Ten times a year we need the body of a small friction wheel that turns two steel cones at right angles to it, inside a rotor spinning at 3,000 rpm. All three share one apex. The wheel's friction surface is a separate 45 degree rubber ring, 24 mm in the bore, lying from 13.5 to 16.5 mm behind the apex and 33.3 mm across at its large end; the steel cones reach out to 16.8 mm radius. The body sits on a 4 mm shaft with a flat 1.6 mm from its centre, a 5.4 mm coil spring pushes it toward the apex with 4 N from behind, it passes on up to 0.04 N m, and the frame's end wall stands 23.5 mm behind the apex.

I turn it from aluminium, which keeps the spinning mass low and is strong enough: 0.04 N m at the shaft's 2 mm radius is only 20 N.

A 24 mm seat, 3 mm long, carries the rubber ring. Behind it a rim 1.2 mm thick takes the push of the cones. The rim stops at 30 mm across, although the rubber goes on to 33.3 mm. A rim as wide as the rubber would run into the steel cones; at 30 mm it stays about 1 mm clear of them.

The hub behind is 20 mm across and ends 22.5 mm from the apex, 1 mm short of the frame wall. Its flat end is the spring's seat. As the rubber wears, the spring moves the wheel away from the wall, so that gap only grows. A cross-tapped M3 hole, 20.1 mm behind the apex, takes a set screw onto the shaft's flat. The 4 mm bore is reamed, so that the friction surface runs true.

The model, in CadQuery:

```python
"""Driving cone."""

import cadquery as cq

EDGE = 0.3  # broken edge of turned pieces
FEED_D = 4
CONE = (13.5, 16.5)  # 45 degree friction band, from the common apex

FACING_BORE, DRIVER_HUB_D, DRIVER_END, DRIVER_SCREW = 24, 20, 22.5, 20.1

# Flange, with the spigot below and the hub above
cone = (
    cq.Workplane("XY", origin=(0, 0, CONE[1]))
    .circle(30 / 2)
    .extrude(1.2)
    .edges("%CIRCLE")
    .chamfer(EDGE)
    .faces("<Z")
    .workplane()
    .circle(FACING_BORE / 2)
    .extrude(CONE[1] - CONE[0])
    .faces(">Z")
    .workplane()
    .circle(DRIVER_HUB_D / 2)
    .extrude(DRIVER_END - CONE[1] - 1.2)
    .faces(">Z")
    .workplane()
    .hole(FEED_D)
    .faces("<Z or >Z")
    .edges()
    .chamfer(EDGE)
)

# M3 screw hole from the +Y side of the hub into the bore
screw = (
    cq.Workplane("XZ", origin=(0, 0, DRIVER_SCREW))
    .circle(3 / 2)
    .extrude(-DRIVER_HUB_D / 2)
)

result = cone.cut(screw)
```
